A rotor unit hangs on a universal joint made of two equal yokes and a cross. We need the yoke, sixteen a year. The joint's centre is the datum.

- The cross is 70 mm wide. Its pins are 12 mm shoulder screws, with heads bearing 51 mm from the centre. They run in flanged bushes of 14 mm outside diameter, 11 mm long behind a 1 mm flange, which are pressed in from the inside.
- The mounting face is 56 mm from the centre. It has a 39.9 mm pilot, 3 mm high, six M6 screws on a 70 mm circle, the first on X, square to the pins' axis Y, and a 5 mm dowel at (37, 22).
- Cables in a 33.6 mm liner pass through the middle.
- A stop collar of 106.2 mm bore and 6 mm seat height fits round the foot.
- The other yoke, turned by 90°, leans 30° every way.

Load: 2.6 kN straight, or 1.3 kN at 30°. A bellows keeps dirt out.

Two ears on a round foot, milled from one 7075-T6 bar, keep both bush seats in one piece, where they are reamed in line. Sixteen a year don't pay for a forging die.

Each ear runs from 36.1 to 50.5 mm from the centre. That leaves 0.1 mm of play at the bush's flange and 0.5 mm under the screw's head. The worst case is side thrust on one ear: 1.3 kN × sin 30° × 46 mm = 30 N m, and a section of 30 × 14.4 mm then bears 29 MPa.

The ears end in a 15 mm radius round the pin. At 30° the other yoke's ears come down to 38 mm below the centre. The foot is 10 mm thick and starts at 46 mm, so 8 mm stay free.

The foot is 106 mm across for the collar. It has a 40 mm pilot recess 5 mm deep, a 34 mm bore for the liner, six M6 threads, and a 4.98 mm hole that grips the dowel. Anodising protects it.

CAD program (CadQuery, mm):

```python
"""Fork."""

import cadquery as cq

JOINT_H = 58
DISH_T = 2
FORK_H = JOINT_H - DISH_T
FORK_D, FORK_BASE, EAR_R, EAR_OUT, FORK_PCD, FORK_DOWEL = 106, 10, 15, 50.5, 70, (37, 22)
PILOT_D = 40
PILOT_SEAT = 5
LEAD_BORE = 34
DOWEL_HOLE = 4.98
CROSS = 70
BUSH_D = 14
EAR_IN = CROSS / 2 + 1.1  # a bush's flange and 0.1 of end play
FORK_TOP = FORK_BASE - FORK_H

ears = (
    cq.Workplane("XZ")
    .moveTo(-EAR_R, FORK_TOP)
    .lineTo(-EAR_R, 0)
    .threePointArc((0, EAR_R), (EAR_R, 0))
    .lineTo(EAR_R, FORK_TOP)
    .close()
    .moveTo(0, 0)
    .circle(BUSH_D / 2)  # H7 for the bushes
    .extrude(EAR_OUT, both=True)
    .cut(cq.Workplane("XY").box(FORK_D, 2 * EAR_IN, 2 * FORK_H))
)

base = (
    cq.Workplane("XY", origin=(0, 0, -FORK_H))
    .circle(FORK_D / 2)
    .extrude(FORK_BASE)
    .faces("<Z")
    .workplane()
    .cboreHole(LEAD_BORE, PILOT_D, PILOT_SEAT)
    .faces("<Z")
    .edges(cq.selectors.RadiusNthSelector(0))
    .chamfer(0.5)
    .faces(">Z")
    .workplane(origin=(0, 0, FORK_TOP))
    .polarArray(FORK_PCD / 2, 0, 360, 6)
    .hole(6)
    .pushPoints([FORK_DOWEL])
    .hole(DOWEL_HOLE)
)

result = ears.union(base)
```
